- Carries the rocking lever and spring that lock a telescoping thigh strut.
- Datum: the midpoint between two M2.5 screws, 8 mm apart across the strut. Distances run down the strut, heights from its front wall.
- The screws enter a pad 9 mm long whose face is 7 mm high.
- Lever: 8 mm wide, turning on a 2 mm pin at 39.5 mm down, 3.5 mm high. Its lower end must stick out for the thumb.
- Spring: 4.6 mm outside, 3.7 mm inside, at 13.5 mm down; it needs a seat 13 mm high and pushes up to 6.5 N.
- Load on the pin: 80 N along the strut, for shocks of 11 g on the 0.75 kg that hangs below it.
- Rain, mud and knocks.
- 10,000 a year.

With 80 N on the pin and 6.5 N from the spring, this is a light part that mainly has to hold three positions and survive knocks. PA6-GF30 does that, moulded as a box 53 × 17 mm that is open toward the strut, so the main tool opens straight.

The side walls are about 2.8 mm thick at the pin. Over both walls, 80 N on a 2 mm pin is about 7 MPa. Posts inside the walls leave 8.6 mm between them at the pin and guide the 8 mm lever. The pin's holes are 1.95 mm, a press fit, and are formed by two side cores.

A 3.2 mm stub under the roof centres the spring. The upper end straddles the strut's pad, with the screw heads sunk in a pocket over 3.5 mm of plastic. A 9 mm slot at the lower end lets the lever out. The outer edges are rounded to 1.5 mm against snagging.

The model, in CadQuery:

```python
"""Latch housing. X runs down the strut, with the midpoint between the screws at x = 42.5, y = 0. Z points away from the strut's front wall; z = 0 is the open rim, 0.3 mm clear of that wall, so heights here are 0.3 mm less than from the wall."""

import math
import cadquery as cq

DRAFT = 1.5
SHUT_OFF = 3  # least lean of an edge along which the halves of a tool shut on each other
FRONT = -29
MOUTH = 38
LATCH_PIVOT = (82, -32.5)
TOOTH_X = 56
LATCH_PAD, LATCH_SCREW_X, LATCH_SCREW_PITCH, LATCH_W, LATCH_FACE = (MOUTH, 47, -36), 42.5, 8, 14, -44


def slant(angle):
    return math.tan(math.radians(angle))


def peg(x, y, d, z0, z1, draft=DRAFT):
    """A round boss or pin, d across at z0, that narrows toward z1."""
    profile = [(0, z0), (d / 2, z0), (d / 2 - abs(z1 - z0) * slant(draft), z1), (0, z1)]
    return cq.Workplane("XZ", origin=(x, y, 0)).polyline(profile).close().revolve(360, (0, 0, 0), (0, 1, 0))


def pad(x, y, length, width, z0, z1, radius=0.0, draft=DRAFT):
    """A block, length x width at z0, that narrows toward z1."""
    sections = []
    for z, less in ((z0, 0), (z1, abs(z1 - z0) * slant(draft))):
        section = cq.Sketch().rect(length - 2 * less, width - 2 * less)
        if radius:
            section = section.vertices().fillet(max(radius - less, 0.2)).reset()
        sections.append(section.moved(cq.Location(cq.Vector(x, y, z))))
    return cq.Workplane("XY").placeSketch(*sections).loft(ruled=True)


LEVER_W = 8
LATCH_PIN = 2
LATCH_GRIP = 3.5
HOUSING_X, HOUSING_H = (MOUTH - 3, LATCH_PIVOT[0] + 6), FRONT - 0.3 - LATCH_FACE


def housing_mouths():
    """Where it straddles the strut's pad, and where the lever comes out."""
    return [
        pad(LATCH_SCREW_X + 0.2, 0, 9.8, 30, -1, FRONT - 0.3 - LATCH_PAD[2], 0, 1),
        pad(HOUSING_X[1], 0, 8, LEVER_W + 1, -1, FRONT - LATCH_FACE - 4, 0, 1),
    ]


def housing_block():
    first, last = HOUSING_X
    return pad((first + last) / 2, 0, last - first, LATCH_W + 3, 0, HOUSING_H, 3, SHUT_OFF)


last, high, seat = HOUSING_X[1], HOUSING_H, FRONT - 0.3 - LATCH_PAD[2]
housing = housing_block().faces(">Z").edges().fillet(1.5)
housing = housing.cut(pad((LATCH_PAD[1] + 2.5 + last - 2) / 2, 0, last - 4.5 - LATCH_PAD[1], LEVER_W + 3.4, -1, high - 2, 1, 2))
for mouth in housing_mouths():
    housing = housing.cut(mouth)
housing = housing.union(peg(TOOTH_X, 0, 3.2, high - 1.5, high - 3.5))  # holds the spring
for k in (1, -1):
    housing = housing.union(peg(LATCH_PIVOT[0], k * (LEVER_W / 2 + 1.7), 3, high - 1.5, 0, 0.5))  # the lever runs between these
    housing = housing.cut(peg(LATCH_SCREW_X, k * LATCH_SCREW_PITCH / 2, 2.9, seat + 4, seat - 1, 1))
housing = housing.cut(pad(LATCH_SCREW_X, 0, 8.4, LATCH_SCREW_PITCH + 5.4, high + 1, seat + LATCH_GRIP, 2.4, 1))
pin_hole = (
    cq.Workplane("XZ", origin=(LATCH_PIVOT[0], 0, FRONT - 0.3 - LATCH_PIVOT[1]))
    .circle((LATCH_PIN - 0.05) / 2)
    .extrude(15, both=True)
)
housing = housing.cut(pin_hole)

result = housing
```
